Design the spinning disc that breaks spray liquid into drops. 3,000 a year, and growers will replace it as a wearing part.

Datum: z forward from the shoulder of the motor's shaft.
- Shaft: 6 mm with a flat 2.5 mm from its axis, 2.3 mm long, then an M5 thread for a nut.
- Feed tube: its end comes within 12.6 mm of the axis at about z = 2.5. Its jet strikes the hub near z = 10.
- Feed cup: a plastic ring, 45 mm inside and 48.6 mm outside, joined to the disc's back, open toward the rear at z = 8.5. It rises 6.6 mm and lets liquid out through notches at its foot.

Speed is 16,000 rpm, flow up to 5 L/min, peak torque 0.35 N·m. Fine drops need about 60 m/s at the rim. Crop chemicals, some of them abrasive.

Rim speed sets the size: 60 m/s at 16,000 rpm asks for a radius of 36 mm. At that speed a spinning ring carries ρv², about 4 MPa, so a plastic will do. PP-GF30 stands the chemicals, and moulding makes it cheap to replace.

The disc is a 2.5 mm plate on a hollow hub. The hub is 19 to 21 mm across, which keeps it clear of the feed tube. Its inside opens forward and takes the nut. Its 2.5 mm floor holds a moulded-in hexagon of stainless steel 316, as thick as the floor and 12 mm across flats, with a D-shaped hole for the shaft's flat. In plastic that hole would be too weak: the peak torque presses on half of the flat, 1.66 by 2.3 mm, with at least 110 MPa, and PP-GF30 yields at about 80 MPa. The nut's grip would help only until the plastic crept. The steel yields at about 200 MPa, and gets about 170 at the flat's edge, where the pressure is highest. The nut clamps only steel against the shaft's shoulder. The hexagon's sides pass the torque on to the plastic with about 12 MPa near their corners, which are rounded by 0.5 mm so that they start no cracks. A groove halfway up its edge, 1 mm wide and turned down to 11 mm across, holds it in the plastic. The mould centres it by its hole, which is 6.05 mm across with the flat 2.53 mm from the axis. The hexagon is a piece of its own, so the model shows the plastic with the room for it.

Liquid leaves the cup and spreads over the plate's back. Near the rim 24 pegs stand 5.5 mm tall, and the liquid is flung out between them. Each pulls outward with about 3 N, which bends its root with 3.5 MPa.

A groove 0.6 mm deep centres the cup, because a cup off centre would shake the motor. All faces draw along the axis, save those in the hexagon's groove, and the hexagon stays in.

The model, in build123d:

```python
"""Disc. The liquid spreads from the feed cup over its back, and is flung out between the teeth."""

import math
from copy import deepcopy
from build123d import *

CUT = Mode.SUBTRACT
WALL = 2.5
DISC_AT, DISC_FACE, DISC_R, DISC_TEETH = 212, 229, 36, 24
CUP_R = 22.5
CUP_WALL = 1.8
CUP_SINK = 0.6
INSERT_FLATS, INSERT_CORNER = 12, 0.5
GROOVE_DEEP, GROOVE_WIDE = 0.5, 1


def tan(degrees):
    return math.tan(math.radians(degrees))


def polar(radius, degrees):
    return radius * math.cos(math.radians(degrees)), radius * math.sin(math.radians(degrees))


def circle_of(radius, count, first=0):
    return [polar(radius, first + 360 * k / count) for k in range(count)]


def outline(points, plane=Plane.XY):
    """A face through (x, y) or (x, y, corner radius)."""
    flat = [p[:2] for p in points]
    turning = sum(a[0] * b[1] - a[1] * b[0] for a, b in zip(flat, flat[1:] + flat[:1]))
    with BuildSketch(plane) as sketch:
        Polygon(*(flat if turning > 0 else flat[::-1]), align=None)
        for x, y, radius in (p for p in points if len(p) > 2 and p[2]):
            fillet(sketch.vertices().sort_by_distance((x, y, 0))[0], radius)
    return sketch.sketch


def pattern(solid, places, mode=Mode.ADD):
    add([deepcopy(solid).moved(p if isinstance(p, Location) else Pos(*p)) for p in places], mode=mode)


def spin(points, mode=Mode.ADD, at=((0, 0),)):
    """Revolves (radius, z) about the z axis of each place."""
    pattern(Solid.revolve(outline(points, Plane.XZ).face(), 360, Axis.Z), at, mode)


def peg(d, z0, z1, at=((0, 0),), mode=Mode.ADD, draft=0):
    """A round, d across at z0, that narrows toward z1 by its draft."""
    spin([(0, z0), (d / 2, z0), (d / 2 - abs(z1 - z0) * tan(draft), z1), (0, z1)], mode, at)


DISC_HIGH = DISC_FACE - DISC_AT
DISC_DISH = [(7, WALL), (8, DISC_HIGH)]
DISC_BACK = DISC_HIGH - WALL

with BuildPart() as blank:  # the room of the steel hexagon, which takes the shaft's torque and the nut's clamp
    extrude(outline([(x, y, INSERT_CORNER) for x, y in circle_of(INSERT_FLATS / math.sqrt(3), 6)]), WALL)
    floor, low, high = INSERT_FLATS / 2 - GROOVE_DEEP, (WALL - GROOVE_WIDE) / 2, (WALL + GROOVE_WIDE) / 2
    spin([(floor, low), (INSERT_FLATS, low), (INSERT_FLATS, high), (floor, high)], CUT)  # the plastic grips it here

inner, outer = CUP_R - 0.1, CUP_R + CUP_WALL + 0.2
with BuildPart() as part:
    spin([(0, 0), (9.5, 0), (10.5, DISC_BACK, 2), (DISC_R, DISC_BACK), (DISC_R, DISC_HIGH), *reversed(DISC_DISH), (0, WALL)])
    spin([(inner, DISC_BACK), (outer, DISC_BACK), (outer, DISC_BACK + CUP_SINK), (inner, DISC_BACK + CUP_SINK)], CUT)  # centres the cup
    peg(3, DISC_HIGH - 1, DISC_HIGH - 8, circle_of(DISC_R - 2, DISC_TEETH), draft=3)
    add(blank.part, mode=CUT)  # the disc is moulded round the hexagon

result = part.part
```
